- Sits behind the pinion of a prosthetic gripper's lead screw and takes the thrust when the jaws open. Gripping thrust goes to a needle bearing on the other side.
- The pinion is stainless steel with a 10 mm hub; its tooth roots are 21.9 mm across.
- 0.5 mm behind it stands a wall of hard-anodised aluminium with a 12 mm bore. A slot 10.4 wide runs from that bore to the wall's upper edge.
- The screw turns at up to 2,000 rpm with little load. At the open stop it stalls with up to 1,100 N.
- Little grease, no upkeep. Yearly need: 10.

High speed comes with low load here, and the full 1,100 N only at standstill, so a plain washer is enough. Steel running straight on the anodised wall would wear through its coat. Phosphor bronze runs well against both neighbours.

The washer is 0.4 mm thick, which leaves the screw 0.1 mm of end play. At 0.5 mm it would fill the gap and leave none, so a sheet or pinion slightly over size would bind the screw against the needle bearing. The washer is cut by laser from sheet and tumbled to take off the burr. Its 10.2 bore turns freely on the hub. At 18 mm outside it stays within the tooth roots and still covers the wall's bore by 3 mm all round. Less the slot, about 107 mm² bears: 1,100 / 107 = 10 MPa at the stop, which is light for bronze.

CAD program (OpenSCAD, mm):

```openscad
// Thrust washer.

$fn = 96;

thrust_washer = [18, 10.2, 0.4];  // across, bore, thick; it leaves the screw 0.1 of end play
eps = 0.01;

// A washer, bush, bearing ring or coil spring.
module make_ring(outer, bore, width) {
    difference() {
        cylinder(d = outer, h = width);
        translate([0, 0, -eps])
            cylinder(d = bore, h = width + 2 * eps);
    }
}

make_ring(thrust_washer[0], thrust_washer[1], thrust_washer[2]);
```
